At the foot of a winding machine's column a toothed belt turns round an idler pulley, and this bracket holds the pulley's fixed axle. Measured from the middle of the column's front edge on top of its 15 mm base plate, the axle lies 32 mm up and has a 12 mm spigot with an M10 stud to the rear; the pulley is 63 mm across and fills the space from 14 to 44 mm back, the base is open for 29 mm to either side of the middle, the column's walls stand at ±72 mm, and there is room up to 90 mm back and 100 mm high. The belt runs up to its drive and pulls at 29 mm back with up to 900 N in each of its two strands, its tension is set with 2 mm shim packs under the bracket, and 100 brackets are needed a year.

The belt lifts this bracket with 2 × 900 = 1,800 N, and it does so in front of the plate that holds the axle. Screws through the plate alone would all lie behind the pull, and the bracket would tip.

So two feet reach forward beside the pulley, 7 mm clear of its flanges. Their screws stand 18 and 56 mm back, with the pull between the rows. The front pair takes 1,800 × 27 / 38 = 1,280 N, or 640 N for each M6 screw.

The upright plate is 20 mm thick and 64 mm wide, and starts 2 mm behind the pulley. Its bore is reamed to 12 mm for the axle's spigot. Feet and plate end 2 mm above the base, which is the room for the shims: taking leaves out lowers the idler and tightens the belt.

It is milled in one piece from 6061, drilled from beneath and anodised.

The model, in CadQuery:

```python
"""Idler bracket."""

import cadquery as cq

BOTH = (-1, 1)
IDLER_Z = 32
SHIM_T = 2
CLEAR = {3: 3.4, 4: 4.5, 5: 5.5, 6: 6.6, 8: 9, 10: 11, 12: 13.5}

IDLER_FOOT_X, IDLER_FOOT_W, IDLER_FOOT_H, IDLER_TOE, IDLER_FOOT_ROWS = 46, 22, 16, 8, (18, 56)  # the belt pulls between the two rows of screws
IDLER_FOOT_HOLES = [(s * IDLER_FOOT_X, y) for s in BOTH for y in IDLER_FOOT_ROWS]
IDLER_BRACKET_Y = (46, 66)
AXLE_D = 12


def make_idler_bracket():
    y0, y1 = IDLER_BRACKET_Y
    outer = IDLER_FOOT_X + IDLER_FOOT_W / 2
    half = [(outer, SHIM_T), (outer, IDLER_FOOT_H), (32, IDLER_FOOT_H), (32, 62)]

    upright = (
        cq.Workplane("XZ", origin=(0, y0, 0))
        .polyline(half + [(-x, z) for x, z in half[::-1]])
        .close()
        .extrude(y0 - y1)
        .edges(cq.selectors.BoxSelector((-33, y0, IDLER_FOOT_H - 1), (33, y1, IDLER_FOOT_H + 1)))
        .fillet(8.5)
        .edges("|Y")
        .edges(">Z")
        .fillet(10)
    )
    toes = (
        cq.Workplane("XY", origin=(0, (IDLER_TOE + y0) / 2, SHIM_T))
        .pushPoints([(s * IDLER_FOOT_X, 0) for s in BOTH])
        .rect(IDLER_FOOT_W, y0 - IDLER_TOE)
        .extrude(IDLER_FOOT_H - SHIM_T)
    )
    axle = cq.Workplane("XZ", origin=(0, y0, IDLER_Z)).circle(AXLE_D / 2).extrude(y0 - y1)
    screws = cq.Workplane("XY").pushPoints(IDLER_FOOT_HOLES).circle(CLEAR[6] / 2).extrude(IDLER_FOOT_H)

    return upright.union(toes).cut(axle).cut(screws)


result = make_idler_bracket()
```
